Two side members, 88 mm apart, join a care robot's column to its tray and neck. Design one that serves both sides; 1,000 a year. Coordinates are (forward of the column's foot, height), in mm.

Square bars of 12.7 mm lie between the pair, each on one M5 bolt per end: (54, 490), (67, 564), (49.5, 662), (38, 691), (-72, 757), (-136, 750). The first two bolts also go to the column. The lowest bar is already bolted in when your part comes down from above. Each other bar has two 2 mm pins in its end, 4 mm off its middle both ways, to fix its angle. Both pins lie toward one face of the bar; in the order above, that face looks down and 10° back, forward and 15° up, down, down, and forward and 38° down. The neck bolts on at (12, 714) and (10, 738) with M4. Leads cross in grommets for a 20 mm hole at (-14, 727) and a 12 mm hole at (70, 594). The tray's skin starts at 763.5. A loudspeaker box lies against the third bar's rear face; the box's front runs from (59, 603) up to (39, 676).

Worst load: 35 N forward at height 1,096, shared by the pair.

Everything here lies in one plane, so a flat plate is enough: 3.04 mm 5052 aluminium, laser cut and tumbled. The outline follows the bolts, from a slim stem at the column to an arm under the tray, and stops at 763.5 mm.

The stem is weakest at the third bolt, 662 mm up, where it is 20.5 mm wide and the hole lies near its rear edge. The knock acts 434 mm above, so one plate takes 35 x 434/2 = 7,600 N mm. The section there has about 140 mm³, which gives 54 MPa, well below yield.

The foot is a fork, 5.5 mm wide with a flared mouth, that drops over the lowest bolt while it is still loose. The other bars' bolts have 5.5 mm holes. The pin holes are 2.05 mm, too close a fit to leave as the laser cuts them, so they are finished in a jig. Both sides have every hole, so one drawing serves left and right.

The part in build123d (millimetres):

```python
"""Rib. Drawn in side view: x forward, y up. The fork at its foot drops over the lowest bar's bolt."""

import math
from build123d import *

def sin(degrees):
    return math.sin(math.radians(degrees))


def cos(degrees):
    return math.cos(math.radians(degrees))


WALL = 2.5
HEAVY = 3.04
CLEAR = {2: 2.4, 2.5: 2.9, 3: 3.4, 4: 4.5, 5: 5.5, 8: 8.5}
LEAN, FOOT_Z = 10, 185
COLUMN = Plane((0, 0, FOOT_Z), x_dir=(0, sin(LEAN), cos(LEAN)), z_dir=(0, cos(LEAN), -sin(LEAN)))  # X up the column, Y right, Z forward
SPINE_BARS = (310, 385)
TORSO_PULL, TORSO_Z, TRAY_Z = 52, 546, 766
TORSO = Plane((0, 96, TORSO_Z), x_dir=(0, -sin(TORSO_PULL), cos(TORSO_PULL)), z_dir=(0, cos(TORSO_PULL), sin(TORSO_PULL)))  # X from the chest's lower edge to the tray's tip, Y right
BAR = 12.7
DOWELS = [(4, -4), (4, 4)]
DOWEL_HOLE = 2.05
RIB = [(39, 479), (63, 474), (80, 569), (81, 600), (70, 650), (52, 697), (27, 735), (-6, 756), (-55, TRAY_Z - WALL), (-147, TRAY_Z - WALL), (-147, 741), (-95, 737), (-50, 724), (-14, 696), (18, 680), (39, 679), (60, 601), (56, 574)]
RIB_WAYS, RIB_GROMMETS = [(-14, 727), (70, 594)], [(20, 15, 25, 3), (12, 8, 16, 3)]  # for the harness
SOUND_LEAN = 15
SOUND = Plane((0, 21, 632), x_dir=(1, 0, 0), z_dir=(0, -cos(SOUND_LEAN), -sin(SOUND_LEAN)))  # on the baffle's face; Z backward, Y up
BOX_DEEP = 29
BOX_BAR_Y = 22
BARS = [*[Plane(COLUMN.from_local_coords((u, 0, 0)), x_dir=(1, 0, 0), z_dir=COLUMN.z_dir) for u in SPINE_BARS],  # in the middle of each bar, with Y and Z square to its faces
        Plane(SOUND.from_local_coords((0, BOX_BAR_Y, -BOX_DEEP - BAR / 2)), x_dir=(1, 0, 0), z_dir=SOUND.y_dir),
        Plane((0, 38, 691), x_dir=(1, 0, 0), z_dir=(0, 1, 0)),
        Plane((0, -72, TRAY_Z - WALL - BAR / 2), x_dir=(1, 0, 0), z_dir=(0, 1, 0)),
        Plane((0, -136, 750), x_dir=(1, 0, 0), z_dir=TORSO.z_dir)]
YOKE_BOLTS = [(12, 714), (10, 738)]


def holes(spots, d):
    """Circles, taken out of the open sketch."""
    with Locations([spot[:2] for spot in spots]):
        Circle(d / 2, mode=Mode.SUBTRACT)


def dowel_spots():
    """In side view, for each bar but the lowest, which is bolted to the column beforehand and has no pins."""
    return [tuple(bar.from_local_coords((0, *spot)))[1:] for bar in BARS[1:] for spot in DOWELS]


half = CLEAR[5] / 2
with BuildPart() as rib:
    with BuildSketch() as side:
        Polygon(*RIB, align=None)
        fillet(side.vertices(), 5)
        holes([(bar.origin.Y, bar.origin.Z) for bar in BARS], CLEAR[5])
        with Locations(Location((BARS[0].origin.Y, BARS[0].origin.Z), -LEAN)):
            Polygon((half, 0), (-half, 0), (-half, -10), (-half - 3, -18), (half + 3, -18), (half, -10), align=None, mode=Mode.SUBTRACT)
        holes(dowel_spots(), DOWEL_HOLE)
        holes(YOKE_BOLTS, CLEAR[4])
        for way, size in zip(RIB_WAYS, RIB_GROMMETS):
            holes([way], size[0])
    extrude(amount=HEAVY)

result = rib.part
```
